Below a farm drone a 24 GHz radar antenna turns at 900 rpm. It needs a fixed cover that the radar can see through on all sides.

Depths are from the underside of the radar's base. The base is 136 mm across. Its spigot, 131.4 mm in diameter and 6 mm long, carries an O-ring of 2 mm section, 3 mm down, in a groove with a 128.7 mm floor. Four M3 threads lie on a 146 mm circle. The antenna sweeps a radius of 54.3 mm between depths of 28 and 110. With the aircraft parked, the ground is at 157.

Stubble, stones, sun, pesticide and hose water reach the cover. The radar is calibrated with the cover on. Plan for 20,000 a year.

The cover must pass radar waves, so metal is out. ASA stands sun and weather, and injection moulding gives the same wall in every piece, which a calibrated radar needs.

It is a cup 139.4 mm across and 123.7 mm deep, with a 3.7 mm wall and 1.5° of draft. The antenna keeps about 9 mm at the side and 10 mm at the floor. That leaves 33 mm to the ground. An 8 mm radius at the bottom edge helps it slide off stubble.

The 132 mm bore passes over the spigot and squeezes the O-ring by about 0.4 mm. But the ring stands 132.7 mm across before it is squeezed, and a sharp rim can cut it on the way in. So a chamfer 0.6 mm wide and 1.5 mm deep opens the bore's mouth to 133.2 mm, and ends short of the ring's groove. Four ears, 3 mm thick, take the M3 screws outside the seal; the screws' heads clear the wall by 0.6 mm.

The radar sets the wall: at 24 GHz a 2 mm wall is near a quarter wavelength in this plastic and reflects about a fifth of the power. Out and back, that costs about a third of the echo. So side and floor are 3.7 mm thick, half a wavelength, which reflects almost nothing. There is a price: the cup weighs about 250 g, against 130 g with a 2 mm wall, and cools more than three times as long in the mould. The range must still be tested with the cover fitted.

The model, in CadQuery:

```python
"""Radome."""

import cadquery as cq

BORE = 132
WALL = 3.7  # half a wavelength at 24 GHz in ASA
RADOME_D = BORE + 2 * WALL
RADOME_H = 120 + WALL
RADOME_PCD = 146


def post(d, z, draft):
    """A round boss or hole, d across at z = 0, that narrows toward z by its draft."""
    return cq.Workplane("XY").circle(d / 2).extrude(z, taper=draft)


def slab(w, l, r, z, draft):
    """A block with round corners, w x l at z = 0, that narrows toward z by its draft."""
    profile = cq.Sketch().rect(w, l).vertices().fillet(r)
    return cq.Workplane("XY").placeSketch(profile).extrude(z, taper=draft)


def radome_body(inset):
    body = post(RADOME_D - 2 * inset, inset - RADOME_H, 1.5)
    return body.faces("<Z").edges().fillet(8 - inset)


lug = slab(15, 10, 4, -3, 2).val()
lugs = (
    cq.Workplane("XY")
    .polarArray(RADOME_PCD / 2 - 3, 45, 360, 4)
    .eachpoint(lambda loc: lug.moved(loc))
)
holes = (
    cq.Workplane("XY")
    .polarArray(RADOME_PCD / 2, 45, 360, 4)
    .circle(3.4 / 2)
    .extrude(-3)
)

dome = (
    radome_body(0)
    .union(lugs)
    .cut(holes)
    .cut(radome_body(WALL))
    .cut(post(BORE + 1.2, -2, 23))  # leads the O-ring in; it meets the bore 1.5 deep
)

result = dome
```
